Please design the battery holder that hangs under the hub of a toy multicopter. Quantity: 50,000 a year.

Datum: the hub's axis, +y forward, heights from the ground. The hub's flat underside, at 36 mm, closes the top. Behind it a ramp on the hub, 10 mm wide, rises from 36 mm at y = -41 to 39.8 mm at y = -50; it leads the pack's nose down under the hub as the pack is pushed in. Four 1.7 mm screws go up into the hub at (±22.3, ±27.6).

The pack is 31 wide, 78 long and 17 mm high, weighs 89 g and slides in from the rear. It may be 2 mm longer or shorter, and swells with age. Its centre belongs about 5 mm behind the axis. A 20 x 10 x 6 mm sponge pad, squeezed to 4, goes between its nose and the holder. The user must get the pack in and out by hand without tools, and it must not slide out in flight. Its leads leave at the rear.

A 60 g camera hangs in front on two 1.7 mm screws at x = ±10, y = 40.7, from a face at height 28. Stay at least 7 mm above the ground; hard landings may touch it down.

The pack needs a guide, a latch and some room to swell. One ABS moulding gives all three, with 32.6 mm of width inside, 1.7 mm of headroom and a flared mouth.

The latch is a tongue in the floor, 20 mm wide and 40 mm long, with a 4.8 mm catch behind the pack. The pack rides up its ribbed ramp, and a thumb on the ramp lets it out. Bending the 1.7 mm floor by 4.8 mm over 28 mm strains its root about 1.5 x 1.7 x 4.8 / 28² = 1.6%, which ABS stands for repeated short pushes; its life is to be tested.

A band under the tongue stops it just after it has released the pack, so a hard thumb cannot snap it. The band is the lowest point, 9 mm above the ground. A slide from the rear forms the gap between them.

Ribs stiffen the tongue's root. A window lightens the floor, with two runners across it for the pack. Two bosses on the front wall take the camera.

The part in CadQuery (millimetres):

```python
"""Battery tray. The hub's plate is its roof."""

import math
import cadquery as cq

ARMS = 6
ARM_STEP = 360 / ARMS
DRAFT = 0.7
BOOM = 4
BOOM_Z = 39.5
BOOM_LOW = BOOM_Z - BOOM / 2
PILOT = 1.4
CLEAR = 1.9
BOSS_D = 4.2
LEAD_IN = 0.3
HUB_PLATE = 1.5
HUB_LOW = BOOM_LOW - HUB_PLATE
HUB_SCREW_R, HUB_SCREW_ASIDE = 35, 5.5  # a screw on each side of each boom
PACK_W, PACK_L, PACK_H = 31, 78, 17
SIDE_ROOM, HEADROOM = 1.6, 1.7  # for a pack that is oversize or has swollen
PAD_FITTED = 4
TRAY_WALL, TRAY_FLOOR = 1.3, 1.7
TRAY_W = PACK_W + SIDE_ROOM + 2 * TRAY_WALL
TRAY_FRONT, TRAY_MOUTH, TRAY_BACK, MOUTH_FLARE = 39, -31, -43, 1.2
TRAY_WINDOW, RUNNER_X, RUNNER_W = (-12, 8), 7.5, 3
TONGUE_W, TONGUE_END = 20, -56
TONGUE_ROOT, TONGUE_SLIT, TONGUE_TAPER = -16, 2.4, 0.55
ROOT_RIB, ROOT_RIB_W = 2.5, 1.5  # under the tongue's root and the runners
TRAY_BARB, RAMP_RIBS = 4.8, 5  # it opens at 5 N on the ramp
RAMP_ANGLE, RAMP_R = 26, 50  # the ramp is bowed, so that it gets no steeper as the tongue bends
STOP_L, STOP_T, STOP_GAP, STOP_ANGLE = 5, 2, 4.9, 16  # the band under the tongue, which it meets just after it has let the pack go
MOUNT_X, MOUNT_H = 10, 8  # two bosses on the front wall for the camera's screws
PACK_Z = HUB_LOW - HEADROOM - PACK_H
TRAY_LOW = PACK_Z - TRAY_FLOOR
PACK_Y = TRAY_FRONT - TRAY_WALL - PAD_FITTED - PACK_L / 2
PACK_BACK = PACK_Y - PACK_L / 2


def tan(angle):
    return math.tan(math.radians(angle))


def polar(radius, angle, aside=0):
    """The point at that radius and angle, moved aside to the left."""
    c, s = math.cos(math.radians(angle)), math.sin(math.radians(angle))
    return radius * c - aside * s, radius * s + aside * c


def level(z):
    return cq.Workplane("XY", origin=(0, 0, z))


def outline(side, z):
    """A closed outline at that level, from the points of its right half."""
    points = [*side, *[(-x, y) for x, y in side[::-1]]]
    return cq.Wire.makePolygon([cq.Vector(x, y, z) for x, y in points], close=True)


def drafted(plan, depth, draft=DRAFT):
    """A solid from the outline down to that depth, narrowing with sharp corners."""
    low = plan.offset2D(-depth * tan(draft), "intersection")[0].translate(cq.Vector(0, 0, -depth))
    return cq.Workplane(obj=cq.Solid.makeLoft([plan, low]))


def pilot(depth):
    """A cored pilot hole with its lead-in, for a thread-forming screw that points down."""
    return (
        cq.Workplane("XZ")
        .polyline([(0, 0), (0, -depth), (PILOT / 2 - depth * tan(DRAFT), -depth), (PILOT / 2, -LEAD_IN), (PILOT / 2 + LEAD_IN, 0)])
        .close()
        .revolve(360, (0, 0, 0), (0, 1, 0))
    )


COVER_BOSSES = [polar(HUB_SCREW_R, k * ARM_STEP, side * HUB_SCREW_ASIDE) for k in range(ARMS) for side in (1, -1)]
TRAY_SCREWS = [COVER_BOSSES[n] for n in (3, 4, 9, 10)]  # the four beside the tray hold it too
MOUNTS = [(side * MOUNT_X, TRAY_FRONT + BOSS_D / 2 - 0.4) for side in (1, -1)]


def tray_plan(inset, z, back=TRAY_BACK):
    """The tray's outline at that level, with its flared mouth drawn on to back."""
    grow = (z - PACK_Z) * tan(DRAFT) - inset
    flare = MOUTH_FLARE * (back - TRAY_MOUTH) / (TRAY_BACK - TRAY_MOUTH)
    side = (TRAY_W / 2 + grow + flare, back), (TRAY_W / 2 + grow, TRAY_MOUTH), (TRAY_W / 2 + grow, TRAY_FRONT + grow)
    return outline(side, z)


def under_tongue(y):
    """The floor's underside, which rises from the tongue's root so that the tongue tapers."""
    return y, TRAY_LOW + (TONGUE_ROOT - y) * tan(TONGUE_TAPER)


def on_stop(y, down=0):
    """The top of the band under the tongue, which slopes as the bent tongue does."""
    return y, under_tongue(TRAY_BACK)[1] - STOP_GAP + (y - TRAY_BACK) * tan(STOP_ANGLE) - down


def stop_gap(back):
    """The room between the tongue and the band, from the band's front edge to back."""
    front = TRAY_BACK + STOP_L
    inside = cq.Solid.extrudeLinear(tray_plan(TRAY_WALL + 0.2, PACK_Z, back), [], cq.Vector(0, 0, -2 * PACK_Z))
    return (
        cq.Workplane("YZ")
        .polyline([under_tongue(front), under_tongue(back), on_stop(back), on_stop(front)])
        .close()
        .extrude(TRAY_W, both=True)
        .intersect(cq.Workplane(obj=inside))
    )


def tray_barb():
    crest = PACK_BACK - TRAY_WALL + LEAD_IN, PACK_Z + TRAY_BARB
    toe = crest[0] - TRAY_BARB / tan(RAMP_ANGLE), PACK_Z
    pitch = (TONGUE_W - TRAY_WALL) / (RAMP_RIBS - 1)
    plan = (
        cq.Sketch()
        .push([(0, PACK_BACK - (TRAY_WALL + 0.2) / 2)])
        .rect(TONGUE_W, TRAY_WALL + 0.2)
        .reset()
        .push([((n - (RAMP_RIBS - 1) / 2) * pitch, (PACK_BACK + TONGUE_END) / 2) for n in range(RAMP_RIBS)])
        .rect(TRAY_WALL, PACK_BACK - TONGUE_END)
        .reset()
        .clean()
    )
    above_ramp = (
        cq.Workplane("YZ")
        .moveTo(*crest)
        .lineTo(TONGUE_END, crest[1])
        .lineTo(TONGUE_END, PACK_Z)
        .lineTo(*toe)
        .radiusArc(crest, RAMP_R)
        .close()
        .extrude(TONGUE_W, both=True)
    )
    return level(PACK_Z).placeSketch(plan).extrude(TRAY_BARB, taper=DRAFT).cut(above_ramp)


band, rib = TRAY_BACK + STOP_L, TRAY_WINDOW[0] - ROOT_RIB_W

# From the side: the band at the rear, and walls that fall away so that fingers reach the pack
side_view = (
    cq.Workplane("YZ")
    .polyline([
        (TRAY_FRONT + 1, TRAY_LOW), (TRAY_FRONT + 1, HUB_LOW), (TRAY_MOUTH, HUB_LOW), (TRAY_BACK, PACK_Z + TRAY_BARB),
        on_stop(TRAY_BACK, STOP_T), on_stop(band - 0.2, STOP_T), under_tongue(band), under_tongue(TONGUE_ROOT),
    ])
    .close()
    .extrude(TRAY_W, both=True)
)
tray = (
    drafted(tray_plan(0, HUB_LOW), HUB_LOW)
    .intersect(side_view)
    .cut(drafted(tray_plan(TRAY_WALL, HUB_LOW, TONGUE_END), HUB_LOW - PACK_Z))
    .cut(stop_gap(TONGUE_END))
)

# Window with two runners, and the slits beside the tongue
window_y = sum(TRAY_WINDOW) / 2
runners = (
    level(PACK_Z)
    .pushPoints([(-RUNNER_X, window_y), (RUNNER_X, window_y)])
    .rect(RUNNER_W, PACK_L)
    .extrude(-TRAY_FLOOR)
)
window = (
    level(PACK_Z)
    .center(0, window_y)
    .rect(PACK_W + SIDE_ROOM, TRAY_WINDOW[1] - TRAY_WINDOW[0])
    .extrude(-TRAY_FLOOR)
    .cut(runners)
)
slit_x, slit_y = (TONGUE_W + TONGUE_SLIT) / 2, (TONGUE_ROOT + TONGUE_END) / 2
slits = (
    level(PACK_Z)
    .pushPoints([(-slit_x, slit_y), (slit_x, slit_y)])
    .slot2D(TONGUE_ROOT - TONGUE_END, TONGUE_SLIT, 90)
    .extrude(-TRAY_FLOOR)
)
tray = tray.cut(window).cut(slits)

# ribs keep the tongue's root from twisting
rib_x, rib_end = (PACK_W + SIDE_ROOM + TRAY_WALL) / 2, TRAY_WINDOW[1] + ROOT_RIB
rib_side = [
    (rib_x, rib - ROOT_RIB_W / 2),
    (rib_x, rib + ROOT_RIB_W / 2),
    (RUNNER_X + ROOT_RIB_W / 2, rib + ROOT_RIB_W / 2),
    (RUNNER_X + ROOT_RIB_W / 2, rib_end),
    (RUNNER_X - ROOT_RIB_W / 2, rib_end),
    (RUNNER_X - ROOT_RIB_W / 2, rib + ROOT_RIB_W / 2),
]
tray = tray.union(drafted(outline(rib_side, TRAY_LOW), ROOT_RIB, 2 * DRAFT))

# The tongue's end: the pack rides up a ribbed ramp and is caught square; a thumb on the ramp lets it go
tongue = (
    cq.Workplane("YZ")
    .polyline([under_tongue(band), (band, PACK_Z), (TONGUE_END, PACK_Z), under_tongue(TONGUE_END)])
    .close()
    .extrude(TONGUE_W / 2, both=True)
)
tray = tray.union(tongue).union(tray_barb())

# Four ears, and the two bosses for a camera
root = TRAY_W / 2 - TRAY_WALL / 2
ear_l = abs(TRAY_SCREWS[0][0]) - root
ears = (
    level(HUB_LOW)
    .pushPoints([(math.copysign(root + ear_l / 2, x), y) for x, y in TRAY_SCREWS])
    .rect(ear_l, BOSS_D + 1.4)
    .extrude(-HUB_PLATE)
    .union(level(HUB_LOW).pushPoints(TRAY_SCREWS).circle(BOSS_D / 2 + 0.7).extrude(-HUB_PLATE))
    .cut(level(HUB_LOW).pushPoints(TRAY_SCREWS).circle(CLEAR / 2).extrude(-HUB_PLATE))
)
tray = tray.union(ears)

mount = cq.Workplane(obj=cq.Solid.makeCone(BOSS_D / 2, BOSS_D / 2 + 0.15, MOUNT_H))
mount_hole = pilot(MOUNT_H).rotate((0, 0, 0), (1, 0, 0), 180)
for x, y in MOUNTS:
    foot = (x, y, HUB_LOW - MOUNT_H)
    tray = tray.union(mount.translate(foot)).cut(mount_hole.translate(foot))

result = tray
```
